A plate that carries a vacuum stage has to rock on a fixed plate without play, and this front hinge block also fixes its place along the hinge line. Measured from that line, its seats lie 5 mm below and 5 mm above, in pockets 31.1 mm wide and 12 mm deep with inside corners of 2.2 mm radius, and M3 screws enter from both sides at 10 mm left and right of centre, 6 mm from the front. They reach 3.4 mm in from above and 3.7 mm from below. A second hinge carries the plate's rear, so this block's height must hold within 0.005 mm either way. It swings ±1.25° for a million cycles and ±1.7° at the stops, where it may also bear 660 N vertically, in laboratory air; 30 a year.

Small angle, no play and a million cycles call for a hinge that bends. I mill it from one block of titanium grade 5, with high strength for its stiffness.

Two webs cross on the hinge line, each 0.3 mm thick. The upright one, 6.4 mm deep, takes the vertical load: 660 / (0.3 × 6.4) = 344 MPa. Bending at 1.7° adds 121 MPa. The screws force any lean of the seats into this web too, so I have them ground parallel and to height: 0.01 mm over the 12 mm depth still adds 114,000 × 0.01 / 12 × 3.2 / 4.2 = 72 MPa. That makes 537 MPa, against a yield of 830. The level one, 3 mm deep, takes sideways load and bends at 117 MPa in the rated swing. A 2.6 mm slot parts the two, so each bends alone.

The notches' corners at the webs have a 1.4 mm radius, for a 2.5 mm cutter. The 0.8 mm slits that free the halves are sawn last, so the block stays stiff while the webs are cut. They close at about 3°, before the webs yield.

Chamfers of 2.5 mm clear the pockets' corners. One through thread on each side serves both screws. The slit crosses it 3.8 mm in at the nearest, so longer screws must not be used: they would lock the hinge.

CAD program (CadQuery, mm):

```python
"""Flexure. The front one alone places the tilting plate along the hinge line. Its slits close at 3 degrees, before the webs yield."""

import cadquery as cq

FLEX_W = 31
FLEX_H = 10
FLEX_DEPTH = 12
FLEX_CORNER = 2.5
FLEX_SCREW_X = 10
FLEX_SCREW_D = 3
WEB, NOTCH_L, NOTCH_H, NOTCH_R = 0.3, 6, 3.3, (1.4, 1.8)  # the notches' corners, at the web and away from it, take a cutter of 2.5
UPRIGHT_NOTCH_L, UPRIGHT_NOTCH_H = 7, 2.9  # behind the level web stands an upright one
LEVEL_WEB_W, PARTING_W, PARTING_L = 3, 2.6, 7.6  # a slot with straight flanks parts the two
SLIT_W, SLIT_Z, SLIT_END = 0.8, 0.4, 1.2

PARTING_Y = LEVEL_WEB_W + PARTING_W / 2


def level_notches():
    """The two notches, one above the other, that leave the level web between them."""
    profile = (
        cq.Sketch()
        .rect(NOTCH_L, NOTCH_H)
        .vertices("<Y").fillet(NOTCH_R[0])
        .reset()
        .vertices(">Y").fillet(NOTCH_R[1])
        .reset()
    )
    upper = (
        cq.Workplane("XZ", origin=(0, PARTING_Y, (WEB + NOTCH_H) / 2))
        .placeSketch(profile)
        .extrude(PARTING_Y)
    )
    return upper.union(upper.mirror("XY"))


def upright_notches():
    profile = (
        cq.Sketch()
        .rarray(WEB + UPRIGHT_NOTCH_H, 1, 2, 1)
        .rect(UPRIGHT_NOTCH_H, UPRIGHT_NOTCH_L)
        .reset()
        .vertices().fillet(NOTCH_R[0])
        .reset()
    )
    return (
        cq.Workplane("XZ", origin=(0, FLEX_DEPTH, 0))
        .placeSketch(profile)
        .extrude(FLEX_DEPTH - PARTING_Y)
    )


def parting_slot():
    return (
        cq.Workplane("XY", origin=(0, PARTING_Y, 0))
        .slot2D(PARTING_L, PARTING_W)
        .extrude(FLEX_H, both=True)
    )


def crossed_webs():
    """A block with a hinge of two crossed webs. The upright one carries vacuum, weight and thrust along its length, the level one
    what pushes sideways, so that neither is bent by anything but the swing."""
    slit = (
        cq.Workplane("XY")
        .box(FLEX_W, FLEX_DEPTH, SLIT_W, centered=False)
        .translate((SLIT_END, 0, -SLIT_Z - SLIT_W))
    )
    return (
        cq.Workplane("XY")
        .box(FLEX_W, FLEX_DEPTH, FLEX_H, centered=(True, False, True))
        .cut(parting_slot())
        .cut(level_notches())
        .cut(upright_notches())
        .cut(slit)
        .cut(slit.rotate((0, 0, 0), (0, 1, 0), 180))
    )


hinge = crossed_webs()
flexure = (
    hinge
    .edges("|Z").edges("<X or >X").edges(">Y")
    .chamfer(FLEX_CORNER)
    .copyWorkplane(cq.Workplane("XY", origin=(0, FLEX_DEPTH / 2, FLEX_H / 2)))
    .rarray(2 * FLEX_SCREW_X, 1, 2, 1)
    .hole(FLEX_SCREW_D)
)

result = flexure
```
